Behind the shin of a powered prosthesis, this part joins a battery box to two side plates whose inner faces are 37 mm apart. Take the M5 screws' common axis through those plates as datum: a 3 mm dowel in each plate lies 2 mm ahead and 7.5 mm above, the box's underside is 45 mm above, with a 9 mm cable hole 10 mm behind and M4 screws 10.25 mm to each side of that hole, and a swinging motor housing comes to 7 mm ahead of the axis. A nylon bush with an 8 mm bore sits in the cable hole and reaches 26 mm below the box. Six leads, each up to 2 mm thick, must pass from the cable hole without chafing, four to the motor in front and two on down the frame; a knock of 150 N forward acts 153 mm above the datum, and 25 pieces are made a year.

The part is a post that doubles as a cable duct. A 9 mm bore runs down its middle, in line with the box's hole, and a 9.5 mm slot opens the lower part to front and rear, so the leads turn forward inside the post's outline. The box's bush ends 2.75 mm below the slot's upper edge, so there they bear on nylon. Below the bush the slot's edges lie within the leads' reach, and sharp ones would chafe them, so they are rounded to 0.5 mm all the way round. That is also why the slot runs right through: cut from the front alone, it would leave a 0.25 mm step down each side of the bore, too narrow for that round, and a 38 degree edge where the bore breaks out behind. The bore's own lower edge lies behind the bush, but for 0.5 mm at each side, where it is blunt, at 150 degrees or more.

That slot decides the strength. Near the bottom only two cheeks, 4.25 mm wide and at least 12 mm deep, carry 150 N × 146 mm = 22 N m, which gives about 110 MPa. That is easy for 7075-T6, and it is why the post widens there from 15 to 18 mm.

The foot, which the slot parts in two, is 37 mm wide over all to fill the gap between the plates, and its 6 mm radius stays clear of the motor. The top flange is 29 mm wide and 6 mm thick for the M4 threads. The side view is milled first, then the bore is drilled, and the slot comes last, so that the drill can't run off into it. The slot's edges are then rounded.

The part in build123d (millimetres):

```python
"""Box bracket, placed as on the leg: x points forward, z up. The M5 screws' axis, the brief's datum, lies at x = -77, z = 204."""

from math import acos, atan2, cos, degrees, dist, radians, sin, tan
from typing import NamedTuple
from build123d import *

PITCH = {2: 0.4, 2.5: 0.45, 3: 0.5, 4: 0.7, 5: 0.8, 6: 1}
FINE = 1  # pitch of the fine threads
TIGHT = 0.02  # interference of a press fit
LEAD_IN = 0.4
DRILL_POINT = 0.3  # height of a 118 degree point, in diameters
SMALL_PIN_D = 3
DOWEL_LONG = 12
CORNER_R = 3.5  # the side view's inside corner gets 2 more
CLAMP_STEP = 184
LUG_HALF = 18.5
BRACKET_T = 6
KNUCKLE, KNUCKLE_R, KNUCKLE_DOWEL, KNUCKLE_DOWEL_R = (-77, 204), 6, (-75, 211.5), 4
POST_X, POST_LONG, POST_HALF, POST_ELBOW_Z, FLANGE_T, FLANGE_HALF = -87, 12, 7.5, 217, 6, 14.5
POST_CHEEK_Z, POST_CHEEK_HALF = 234, 9  # a raised cheek on each side ends in a round
DUCT_D, DUCT_MOUTH_Z, BASE_SCREW_Y = 9, 221, 10.25
SLOT_EDGE_R = 0.5  # the leads touch the slot's edges
BOX_Z = 249


def step(start, angle, length):
    return (start[0] + length * cos(radians(angle)), start[1] + length * sin(radians(angle)))


def heading(a, b):
    return degrees(atan2(b[1] - a[1], b[0] - a[0]))


def xyz(point, y=0):
    return (point[0], y, point[1])


SIDES = (-1, 1)
DOWN = (0, 0, -1)


def chain(arcs):
    """A face from (start, middle, end) arcs, joined by straight lines."""
    edges = []
    for (start, middle, end), following in zip(arcs, arcs[1:] + arcs[:1]):
        if dist(start, end) > 1e-6:
            edges.append(Edge.make_three_point_arc(start, middle, end))
        if dist(end, following[0]) > 1e-6:
            edges.append(Edge.make_line(end, following[0]))
    face = Face(Wire(edges))
    return face if face.normal_at().Z > 0 else -face


def rounded_corners(corners):
    arcs = []
    for k, (x, y, *radius) in enumerate(corners):
        radius = abs(radius[0]) if radius else 0
        before, after = heading(corners[k - 1], (x, y)), heading((x, y), corners[(k + 1) % len(corners)])
        turn = (after - before + 180) % 360 - 180
        back, square = radius * tan(radians(abs(turn) / 2)), 90 if turn > 0 else -90
        start = step((x, y), before, -back)
        middle = step(step(start, before + square, radius), before + turn / 2 - square, radius)
        arcs.append((start, middle, step((x, y), after, back)))
    return arcs


def outline(*corners):
    """A polygon of corners (x, y) or (x, y, radius)."""
    return chain(rounded_corners(corners))


def tangent(a, b):
    """The outward normal of the line that runs from circle a to circle b."""
    return heading(a, b) - degrees(acos((a[2] - b[2]) / dist(a[:2], b[:2])))


def belt(*circles):
    """The outline that runs anticlockwise round circles (x, y, radius); a negative radius is hollow."""
    arcs = []
    for k, circle in enumerate(circles):
        first, last = tangent(circles[k - 1], circle), tangent(circle, circles[(k + 1) % len(circles)])
        sweep = (last - first) % 360 - 360 * (circle[2] < 0)
        arcs.append(tuple(step(circle, first + share * sweep, circle[2]) for share in (0, 0.5, 1)))
    return chain(arcs)


def bar(a, b, radius):
    return belt((*a, radius), (*b, radius))


def blended(faces, radius):
    """The union of faces, with a radius in each hollow corner."""
    with BuildSketch() as sketch:
        add(faces)
        hollow = []
        for vertex in sketch.vertices():
            ways = [e.tangent_at(0) if (e @ 0 - vertex.center()).length < 1e-4 else -e.tangent_at(1) for e in sketch.edges() if any((v.center() - vertex.center()).length < 1e-4 for v in e.vertices())]
            if len(ways) == 2 and (ways[0] + ways[1]).length > 0.2 and not sketch.face().is_inside(vertex.center() + (ways[0] + ways[1]) * 0.05):
                hollow.append(vertex)
        fillet(hollow, radius)
    return sketch.sketch


def across(face, half, mode=Mode.ADD, y=0):
    """Extrudes a side view to both sides of y."""
    return extrude(Plane.XZ.offset(-y) * face, half, both=True, mode=mode)


def rectangle(x0, x1, y0, y1, radius=0):
    return outline((x0, y0, radius), (x1, y0, radius), (x1, y1, radius), (x0, y1, radius))


class Bore(NamedTuple):
    """A hole from its mouth inward. kind: drill, ream, tap or flat; mouth: the diameter of its chamfer."""

    at: tuple
    way: tuple
    d: float
    depth: float
    kind: str = "drill"
    blind: bool = False
    mouth: float = 0
    fine: bool = False

    @property
    def pitch(self):
        return FINE if self.fine else PITCH[self.d]

    @property
    def pilot(self):
        """The drill's diameter."""
        return round({"tap": lambda: self.d - self.pitch, "ream": lambda: round(self.d * 2) / 2 - (0.25 if self.d > 13 else 0.2)}.get(self.kind, lambda: self.d)(), 2)

    @property
    def pilot_depth(self):
        return self.depth + self.blind * {"tap": lambda: 2 * self.pitch, "ream": lambda: 1}.get(self.kind, lambda: 0)()

    def profile(self):
        radius, sunk = self.d / 2, max(self.mouth - self.d, 0) / 2
        points = [(0, 0), (radius + sunk, 0)] + [(radius, sunk)] * (sunk > 0)
        points.append((radius, self.depth))
        if self.pilot_depth > self.depth:
            points += [(self.pilot / 2, self.depth), (self.pilot / 2, self.pilot_depth)]
        return points + [(0, self.pilot_depth + DRILL_POINT * self.pilot * (self.blind and self.kind != "flat"))]


def drill(bores):
    for bore in bores:
        add(Plane(bore.at, z_dir=bore.way) * Solid.revolve(Plane.XZ * outline(*bore.profile()), 360, Axis.Z), mode=Mode.SUBTRACT)


POST_BORES = [
    Bore((POST_X, 0, BOX_Z), DOWN, DUCT_D, BOX_Z - KNUCKLE[1]),
    *[Bore((POST_X, side * BASE_SCREW_Y, BOX_Z), DOWN, 4, FLANGE_T, "tap") for side in SIDES],
    *[Bore(xyz(KNUCKLE, side * LUG_HALF), (0, -side, 0), 5, 7.5, "tap", blind=True) for side in SIDES],
    *[Bore(xyz(KNUCKLE_DOWEL, side * LUG_HALF), (0, -side, 0), SMALL_PIN_D - TIGHT, DOWEL_LONG - BRACKET_T, "ream", blind=True, mouth=SMALL_PIN_D + 2 * LEAD_IN) for side in SIDES],
]
POST_REAR, POST_FRONT = POST_X - POST_LONG / 2, POST_X + POST_LONG / 2
KNUCKLE_CIRCLES = [(*KNUCKLE, KNUCKLE_R), (*KNUCKLE_DOWEL, KNUCKLE_DOWEL_R)]


def post_side():
    return blended([rectangle(POST_REAR, POST_FRONT, POST_ELBOW_Z, BOX_Z), belt((POST_X, POST_ELBOW_Z, POST_LONG / 2), *KNUCKLE_CIRCLES)], CORNER_R + 2)


def post_cheek():
    return post_side() - rectangle(2 * POST_X, 0, POST_CHEEK_Z, BOX_Z) + Pos(POST_X, POST_CHEEK_Z) * Face(Wire.make_circle(POST_LONG / 2))


def post_flange():
    return rectangle(POST_REAR, POST_FRONT, BOX_Z - FLANGE_T, BOX_Z)


def cable_slot():
    return bar((0, DUCT_MOUTH_Z), (0, CLAMP_STEP), DUCT_D / 2 + 0.25)


with BuildPart() as bracket:
    across(post_side(), POST_HALF)
    across(post_cheek(), POST_CHEEK_HALF)
    across(belt(*KNUCKLE_CIRCLES), LUG_HALF)
    across(post_flange(), FLANGE_HALF)
    extrude(Plane.YZ.offset(2 * POST_X) * cable_slot(), -2 * POST_X, mode=Mode.SUBTRACT)  # right through, so that one round edge runs all the way
    slot_edges = [edge for edge in bracket.edges().filter_by(Axis.X, reverse=True) if abs(edge.center().Y) < DUCT_D / 2 + 0.5 and edge.center().Z < POST_CHEEK_Z]
    fillet(slot_edges, SLOT_EDGE_R)
    drill(POST_BORES)

result = bracket.part
```
